Two elastic cords of 2 mm, one pulling up and one pulling down with up to about 9 N each, have to be hooked by hand to the lower end of a 4 mm steel rod in a microphone mount, and must stay there when the microphone is knocked. The cords cross the rod's line at right angles just below its end and are put in from the outside of the mount, where a fixed frame begins 10.9 mm from the rod's axis and 5 mm of movement must stay free. The hook is in view and gets handled, and 16,000 are made a year.

I turn an egg-shaped bead from mild steel, which brazes to the rod; the round shape suits a hook that gets handled. It is 7.5 mm across and 9.3 mm long, so it stays 7.2 mm from the frame.

The top has a socket of 4.1 mm, 2.5 mm deep, for the rod. Below it an eye of 4.2 mm runs across and holds both cords, one above the other, with 0.2 mm to spare. The upper cord pulls against the eye's top and the lower one against its bottom.

The mouth is 1.6 mm wide, less than a cord, so each cord has to be squeezed through and can't drop out. The eye sits 0.4 mm off centre toward the mouth, which leaves 1.9 mm of metal behind it. Between socket and eye 0.7 mm remains, backed by the brazed rod.

All edges of eye and mouth are rounded to 0.3 mm, for instance by tumbling before the bead is brazed. The taut cords bend over those at the eye's ends and can chafe through there if they are left sharp, and fingers meet them too.

The part in CadQuery (millimetres):

```python
"""Bead. Both cords are squeezed through its mouth; one then pulls up in the eye, the other down.

Drawn upside down: the socket's end, which is the top in use, lies at Z = 0, and the mouth looks toward +X.
"""

from math import sqrt
import cadquery as cq

ROD_D = 4
BRAZE_GAP = 0.1
SOCKET_DEEP = 2.5
BEAD, EYE_D, EYE_AT, EYE_OUT, MOUTH_W = (3.75, 7, 3, 4), 4.2, 5.3, 0.4, 1.6
EDGE_ROUND = 0.3


def egg_points(r, flank, nose, waist):
    """Where an egg's flank starts, where it runs into the nose, and the egg's length."""
    rise = sqrt((flank - nose) ** 2 - (flank - r) ** 2)
    out = flank / (flank - nose)
    return (r - flank + sqrt(flank**2 - waist**2), 0), ((flank - r) * (out - 1), waist + rise * out), waist + rise + nose


def egg(r, flank, nose, waist):
    """The bead's egg shape, with the socket for its rod."""
    base, blend, length = egg_points(r, flank, nose, waist)
    blank = (
        cq.Workplane("XZ")
        .moveTo(*base)
        .threePointArc((r, waist), blend)
        .tangentArcPoint((0, length), relative=False)
        .lineTo(0, 0)
        .close()
        .revolve(360, (0, 0, 0), (0, 1, 0))
    )
    socket = cq.Workplane("XY").circle((ROD_D + BRAZE_GAP) / 2).extrude(SOCKET_DEEP)
    return blank.cut(socket)


eye_plane = cq.Workplane("XZ", origin=(EYE_OUT, 0, EYE_AT))
eye = eye_plane.circle(EYE_D / 2).extrude(5, both=True)
mouth = eye_plane.box(5, MOUTH_W, 10, centered=(False, True, True), combine=False)

# The egg's seam is turned to the back, clear of the edges to be rounded
bead = egg(*BEAD).rotate((0, 0, 0), (0, 0, 1), 180).cut(eye.union(mouth))

# The taut cords bend over the edges of eye and mouth, and fingers meet them
around_eye = cq.selectors.BoxSelector(
    (EYE_OUT - EYE_D / 2, -BEAD[0], EYE_AT - EYE_D / 2),
    (BEAD[0], BEAD[0], EYE_AT + EYE_D / 2),
)
bead = bead.edges(around_eye).fillet(EDGE_ROUND)

result = bead
```
